Two wheel drives (42 × 140 mm), two contactors (50 × 60), a converter (80 × 130) and a precharge unit (36 × 70) must slide out of a vehicle's side together, on one drawer. It runs on two steel angles whose upright legs stand 131 mm apart and whose ledges reach 16.5 mm under it from each side. It enters through a window 133 mm wide and has 508 mm from the mating face of its plug to its front edge. That plug, 100 × 50 mm with screws 114 × 32 mm apart, mates with 120 N. Each unit has 3 mm ears at both ends of its width, for M4 screws that stand 14 mm further apart than the unit is wide: one in each ear, but two in each of the converter's, 56 mm apart. Two M4 screws, 114 mm apart and 12 mm from the front edge, lock the drawer to the angles. The load is about 3 kg, and 120 are built yearly.

Three kilograms hardly bend a plate that rests on both long edges. What sets the thickness is the underside: it slides on the ledges, so no screw may stick out below. In 6.35 mm plate an M4 × 8 screw, less the 3 mm ear, ends 5 mm deep and still has seven turns.

Aluminium 6061-T6 taps well and keeps the plate near 1.1 kg. It is cut by laser, tapped in a jig, and anodised against wear on the steel angles.

The plate is 130 × 508 mm, with 0.5 mm of play a side between the angles. The wheel drives stand side by side next to the plug, then the contactors, then converter and precharge unit toward the front. That takes 14 threads for the units and four for the plug.

A slot of 64 × 16 mm near the front edge gives the fingers a grip to pull the plug apart. Left as square as the laser cuts them, its edges could cut fingers that pull against the plug's 120 N. So they are rounded to 1 mm on both faces, with a hand router, before the plate is anodised.

The part in CadQuery (millimetres):

```python
"""Charge drawer."""

import cadquery as cq

THICK = 6.35
CLEAR = {2.5: 2.9, 3: 3.4, 4: 4.5, 5: 5.5, 6: 6.6, 8: 9, 10: 11}  # clearance holes
UNITS = {  # length, width, height
    "Battery": (260, 500, 175), "Wheel drive": (42, 140, 90), "Contactor": (50, 44, 62), "Charge contactor": (50, 60, 62), "Precharge unit": (36, 70, 34), "Main fuse": (30, 70, 34),
    "Charge fuse": (30, 70, 34), "Fuse box": (56, 100, 45), "Converter": (80, 130, 45), "Arm controller": (170, 440, 330), "Computer": (70, 190, 150),
    "Safety controller": (100, 110, 110), "Network switch": (90, 50, 110), "Buffer battery": (150, 38, 110)}
UNIT_EAR = 14
DRAWER_X = 220
DRAWER_Y = (-200, 308)
DRAWER_W = 130
DRAWER_SCREW = (57, 296)
DRAWER_GRIP = (292, (64, 16))
GRIP_ROUND = 1  # bare fingers pull on the grip's edges
CONNECTOR = (100, 50, 90)
CONNECTOR_SCREWS = (2 * DRAWER_SCREW[0], 32)
DRAWERS = {"Charge drawer": (-1, {"Wheel drive": [(-248, 60), (-192, 60)], "Converter": [(-241, -200)], "Charge contactor": [(-250, -73), (-190, -73)], "Precharge unit": [(-177, -190)]}),
           "Power drawer": (1, {"Wheel drive": [(192, -60), (248, -60)], "Fuse box": [(250, 98)], "Main fuse": [(234, 220)], "Charge fuse": [(268, 220)],
                                "Contactor": [(185, 68), (185, 144)], "Charge contactor": [(185, 228)]})}


def grid(at, size):
    return [(at[0] + i * size[0] / 2, at[1] + k * size[1] / 2) for i in (-1, 1) for k in (-1, 1)]


def pair(at):
    return [(-at[0], at[1]), at]


def rounded_plate(at, size, r):
    return cq.Workplane("XY", origin=(at[0], at[1], 0)).rect(*size).extrude(THICK).edges("|Z").fillet(r)


def unit_screws(name):
    """A unit's ears stand out at both ends of its width."""
    length, width, _ = UNITS[name]
    return [(x, s * (width + UNIT_EAR) / 2) for s in (-1, 1) for x in ((0,) if length < 60 else (12 - length / 2, length / 2 - 12))]


def drawer_screws(s):
    """At the end by the window."""
    return [(s * DRAWER_X + u, s * v) for u, v in pair(DRAWER_SCREW)]


def connector_screws(s):
    return grid((s * DRAWER_X, s * (DRAWER_Y[0] + CONNECTOR[1] / 2)), CONNECTOR_SCREWS)


def unit_holes(table):
    return [(x + u, y + v) for name, places in table.items() for x, y in places for u, v in unit_screws(name)]


def make_drawer(name):
    """The origin is the vehicle's middle, and z = 0 the plate's underside. The charge drawer's front edge, with the grip, lies at y = -308, and its plug's mating face at y = 200."""
    s, table = DRAWERS[name]
    x, y = s * DRAWER_X, s * DRAWER_GRIP[0]
    length, width = DRAWER_GRIP[1]
    around_grip = cq.selectors.BoxSelector(
        (x - length / 2 - 1, y - width / 2 - 1, -1),
        (x + length / 2 + 1, y + width / 2 + 1, THICK + 1),
        boundingbox=True)
    return (
        rounded_plate((x, s * sum(DRAWER_Y) / 2), (DRAWER_W, DRAWER_Y[1] - DRAWER_Y[0]), 5)
        .cut(rounded_plate((x, y), (length, width), 6))
        .faces("|Z").edges(around_grip).fillet(GRIP_ROUND)  # the grip's, on both faces
        .faces(">Z").workplane(origin=(0, 0, 0))
        .pushPoints(drawer_screws(s)).hole(CLEAR[4])
        # Tapped holes are drawn at the thread's diameter.
        .faces(">Z").workplane(origin=(0, 0, 0))
        .pushPoints(unit_holes(table) + connector_screws(s)).hole(4)
    )


result = make_drawer("Charge drawer")
```
